- Job: holds one swivel caster in the steel base plate of an indoor delivery robot.
- Heights from the floor: the base plate's underside is at 51 mm, its top at 61 mm. The caster's mounting face is at 65 mm and looks up.
- Caster: plate 50 x 50 mm, four 4.5 mm holes on a 38 mm square. The wheel trails 16 mm behind the swivel axis and turns all round.
- The base plate can be cut to suit. It is coated last, and its underside must stay flat.
- A technician changes the caster from below, with screws only.
- Load: 600 N upward at the wheel, about the whole loaded robot landing on one caster.
- Indoors, with wet floors at times.
- 1,200 a year.

The caster's face lies 4 mm above the base plate's top, so the caster has to come up through a window and press against something that bridges it. A strip of 4 mm mild steel, laser-cut and bent to a U, does this with two bends, and it welds well.

The top is 50 mm square, like the caster's plate. The legs are 67 mm apart over their outsides. With an inside bend radius of 4 mm, that leaves 51 mm flat, so the caster's plate never rides on a bend.

The legs are 30 mm wide and end level with the base plate's underside. They can stand on the welding table, and are welded from above only.

Four M4 threads in the 4 mm top take the screws from below, without loose nuts. With 600 N at 16 mm of trail, one leg carries 452 N. At the screws, 452 x 12.5 mm / 112 mm³ gives 50 MPa.

CAD program (CadQuery, mm):

```python
"""Caster saddle. It bridges a caster's window. Its two legs are welded into the window's notches, flush with the base plate's underside."""

import cadquery as cq

M4 = 4
PLATE_Z = 51
CASTER_H = 65
CASTER_PLATE = 50
CASTER_R = 5
CASTER_PITCH = 38
SADDLE_L = 67
SADDLE_T = 4
SADDLE_LEG = 30


def arch(length, top, radius):
    """A block from the base plate's underside up to this top, with its two upper edges rounded."""
    return (
        cq.Workplane("XY", origin=(0, 0, PLATE_Z))
        .box(length, SADDLE_LEG, top - PLATE_Z, centered=(True, True, False))
        .edges("|Y and >Z")
        .fillet(radius)
    )


# The strip is bent with an inside radius of one thickness.
strip = arch(SADDLE_L, CASTER_H + SADDLE_T, 2 * SADDLE_T).cut(
    arch(SADDLE_L - 2 * SADDLE_T, CASTER_H, SADDLE_T)
)
plate = (
    cq.Workplane("XY", origin=(0, 0, CASTER_H))
    .box(CASTER_PLATE, CASTER_PLATE, SADDLE_T, centered=(True, True, False))
    .edges("|Z")
    .fillet(CASTER_R)
)
saddle = (
    strip.union(plate)
    .faces(">Z")
    .workplane(origin=(0, 0, 0))
    .rarray(CASTER_PITCH, CASTER_PITCH, 2, 2)
    .hole(M4)
)

result = saddle
```
